- The panel that carries and wires a satellite's fold-out solar cells.
- Datum: where the hinge axle crosses the panel's centre line, at 22° from square. Distances run toward the tip.
- Seven cells of 68 × 36.5 mm on each face, at 38 mm pitch, from 43.5 to 308 mm; 41 g in all.
- The hinge squares the root along a line parallel to the axle, 10 mm from it. Its M2.5 threads lie at 9.0 mm (23.1 mm to one side) and 25.1 mm (16.8 mm to the other).
- Folded, it lies between lips 37.1 mm either side of the centre line. The body ends at 317 mm.
- Cords of 0.5 mm tie it down at 123 and 260 mm, 35.3 mm either side, with 20 N each.
- Shaken at 42 g it may bow about 1.2 mm.
- Four a year.

A circuit board is structure and wiring in one, so I use 1.6 mm FR4, with a string of seven cells on each face. It is ordered as a routed board, and the outline costs no tooling.

Width follows from the lips: 73 mm leaves 0.6 mm a side. The 68 mm cells then leave 2.5 mm margins, just enough for the 0.8 mm eyes of the cords. The tip lies at 311 mm, 3 mm past the last cell. The root is cut at 22°, so it lies flat against the hinge and sets the panel's direction; the 2.9 mm screw holes leave play for that.

Board and cells weigh about 0.11 kg, 45 N at 42 g. Between ties 137 mm is free. As a simple beam that bows 1.2 mm, right at the limit; the board runs on past both ties, so it will bow less. A shake test has to confirm it.

CAD program (CadQuery, mm):

```python
"""Wing board."""

from math import copysign, cos, radians, tan
import cadquery as cq

CLEAR = {1.6: 1.8, 2: 2.4, 2.5: 2.9, 3: 3.2}  # ISO 273
HINGE_X = 154
HINGE_SHIFT = -8
SKEW = 22
WING_SCREWS = [(-17, 26), (-17, -17)]
RIB_W = 10
WING_L, WING_W, WING_T = 311, 73, 1.6
SEAT_X = -69
CORD_D = 0.5
CORD_Y = 35.3
EYE_D = 0.8
GUIDE_PIN = (1.5, 8)
REST_X = (30, -105)
TIE_X = [x + copysign((GUIDE_PIN[0] + CORD_D) / 2, x - SEAT_X) for x in REST_X]
ON_AXLE = cq.Location((0, 0, 0), (0, 0, 1), -SKEW) * cq.Location((0, HINGE_SHIFT, 0))


def xy(place):
    return place.toTuple()[0][:2]


WING_ROOT = [(-RIB_W / cos(radians(SKEW)) + y * tan(radians(SKEW)), y) for y in (-WING_W / 2, WING_W / 2)]
WING_OUTLINE = [(-WING_L, WING_W / 2), (-WING_L, -WING_W / 2), *WING_ROOT]
WING_HOLES = [xy(ON_AXLE * cq.Location((x, y, 0))) for x, y in WING_SCREWS]
WING_EYES = [(x - HINGE_X, side * CORD_Y) for x in TIE_X for side in (1, -1)]

wing = (
    cq.Workplane("XY")
    .polyline(WING_OUTLINE)
    .close()
    .extrude(WING_T)
    .faces(">Z")
    .workplane(origin=(0, 0, 0))
    .pushPoints(WING_HOLES)
    .hole(CLEAR[2.5])
    .pushPoints(WING_EYES)
    .hole(EYE_D)
)

result = wing
```
